The magnetic core of a 20 MVA, 50 Hz transformer has an upright limb at either end, which carries the flux of one phase through its windings at 62.5 V a turn. With the lower yoke's centreline as datum, the upper yoke's lies 2150 mm above it; both yokes are 480 mm high and 448 mm deep with ends cut at 45°, leaving a window 1670 mm high; the windings come down over the limb on a cylinder of 510 mm bore, inside which a 2 mm band and two tie plates, 90 mm wide and 20 mm thick, on the front and back faces must also find room. Flux density may reach 1.7 T, losses must stay low, the surrounding oil reaches 100 °C, and 120 limbs are built a year.

Alternating flux would drive eddy currents through solid steel, so the limb is a stack of 0.27 mm grain-oriented sheets, cut to length and laid up with the grain upright.

Round windings want a round core. Six sheet widths, from 480 mm in the middle to 220 mm outside, step the section to a 500 mm circle. It has 178 460 mm², and at 96 % steel the flux density is 62.5 / (4.44 × 50 × 0.1713) = 1.64 T. A plain square in the same circle would have 125 000 mm² and need 2.35 T, beyond saturation.

The circle leaves 5 mm to the winding cylinder, of which the band takes 2 mm. The outermost 220 mm packets end 224 mm from the middle, so the tie plates fit within the same circle.

Both ends are mitred at 45° to meet the yokes. The flux then turns the corner with little travel across the grain, where losses are higher. If all sheets of a packet ended on one plane, however, they would overlap the yokes' sheets by nothing, and the whole flux would have to cross an open gap at each corner, which raises losses and magnetising current. So the joints are stepped: the sheets of a packet are all of one size, but are laid up in turn at five places 5 mm apart lengthwise, from 10 mm below the middle place to 10 mm above it. The sheets beside each gap then overlap it by at least 5 × sin 45° = 3.5 mm, and take most of its flux. The steps are only one sheet thick, so the model draws the stack with every sheet at the middle place. At the outer corners the tips stand up to 10 mm proud of the yokes, where there is room for them.

The yokes' designer is asked to shift their sheets endways by as much: where a sheet of this limb lies 5 mm higher, the lower yoke's lies 5 mm toward this limb and the upper yoke's 5 mm away from it. The limb at the other end must then step down where this one steps up. The same stack does so when it is turned round, as its middle sheet lies at the middle place. The yokes' notches move too, so the middle limb's designer is asked to cut its points off centre by the same shift.
 The widest sheets are 1670 mm long on the window side and 2630 mm outside.

The model, in CadQuery:

```python
"""Outer limb, drawn lying down: +Y is up, from the lower yoke's centreline, and +X faces the window.

Successive sheets are laid up at -10, -5, 0, 5 and 10 along Y, over and over, with the middle sheet at 0; the solid has them all at 0.
"""

import cadquery as cq

BASE_H = 130
FLOOR_T = 20
FLOOR_Z = BASE_H + FLOOR_T
PACKETS = [(480, 70), (450, 108), (410, 143), (360, 173), (300, 200), (220, 224)]  # sheet width, half depth of the stack
YOKE_H = PACKETS[0][0]
FOOT = (160, 760, 30)
FOOT_PAD_T = 10
CORE_Z, WINDOW_H = FLOOR_Z + FOOT[2] + FOOT_PAD_T, 1670
SILL_Z, LINTEL_Z = CORE_Z + YOKE_H, CORE_Z + YOKE_H + WINDOW_H
YOKE_ZS = (SILL_Z - YOKE_H / 2, LINTEL_Z + YOKE_H / 2)
LIMB_H = YOKE_ZS[1] - YOKE_ZS[0]


def sheet(a):
    return [(-a, -a), (a, a), (a, LIMB_H - a), (-a, LIMB_H + a)]


part = cq.Workplane("XY")
for width, half in PACKETS:
    part = part.union(cq.Workplane("XY").polyline(sheet(width / 2)).close().extrude(half, both=True))

result = part
```
